- Holds a small loudspeaker against the inside of a toy's shell, so that it doesn't rattle or leak sound round its edge.
- Depths are measured down from the shell's inner face, positions from the speaker's axis.
- The speaker is 28 across. Its rim lies from 1.0 to 2.1 deep, on a foam ring squeezed from 1.5 to 1.0.
- Behind the rim the basket is at most 23.4 across and reaches 6 deep. Its terminals and wires are at the back.
- Two shell bosses, 4.5 across with 1.6 pilots 5 deep, end at 5 deep, 20 to either side. Screws are 2 × 6.
- Indoor use; 20,000 a year.

The clamp must press on the rim alone and bridge 2.9 between the rim's back and the boss tips. A ring of exactly that height does it, 28 outside and 25 inside. When the screws pull the plate down on the bosses, the foam is squeezed by its set 0.5, however hard they are driven.

The 25 bore clears the basket by 0.8 all round, and leaves terminals and wires free at the back.

The plate is 1.6 thick, with two ears on a 40 pitch. The screws then have 4.4 of thread in the bosses and don't reach the shell.

It is ABS, injection moulded. Plate and ring draw straight from a two-part mould.

The model, in build123d:

```python
"""Speaker clamp. z = 0 is at the boss tips, 5 deep, and z points up toward the shell; x = y = 0 is the speaker's axis."""

from build123d import *

WALL = 1.6
CLEAR_D = 2.2
BOSS_D = 4.5
BOSS_DEEP = 5
SPEAKER_D = 28
SPEAKER_RIM_T = 1.1
GASKET_SQUEEZED = 1
CLAMP_PITCH, CLAMP_BORE = 40, 25
CLAMP_SCREWS = [(s * CLAMP_PITCH / 2, 0) for s in (1, -1)]
ON_BASE = (Align.CENTER, Align.CENTER, Align.MIN)


def ring(outer, bore, high):
    with BuildPart() as part:
        Cylinder(outer / 2, high, align=ON_BASE)
        Cylinder(bore / 2, high, align=ON_BASE, mode=Mode.SUBTRACT)
    return part.part


with BuildPart() as clamp:
    with BuildSketch():
        Circle(SPEAKER_D / 2 + 1)
        SlotCenterToCenter(CLAMP_PITCH, BOSS_D + 2)
        Circle(CLAMP_BORE / 2, mode=Mode.SUBTRACT)
        with Locations(*CLAMP_SCREWS):
            Circle(CLEAR_D / 2, mode=Mode.SUBTRACT)
    extrude(amount=-WALL)
    add(ring(SPEAKER_D, CLAMP_BORE, BOSS_DEEP - GASKET_SQUEEZED - SPEAKER_RIM_T))  # bears on the basket's rim

result = clamp.part
```
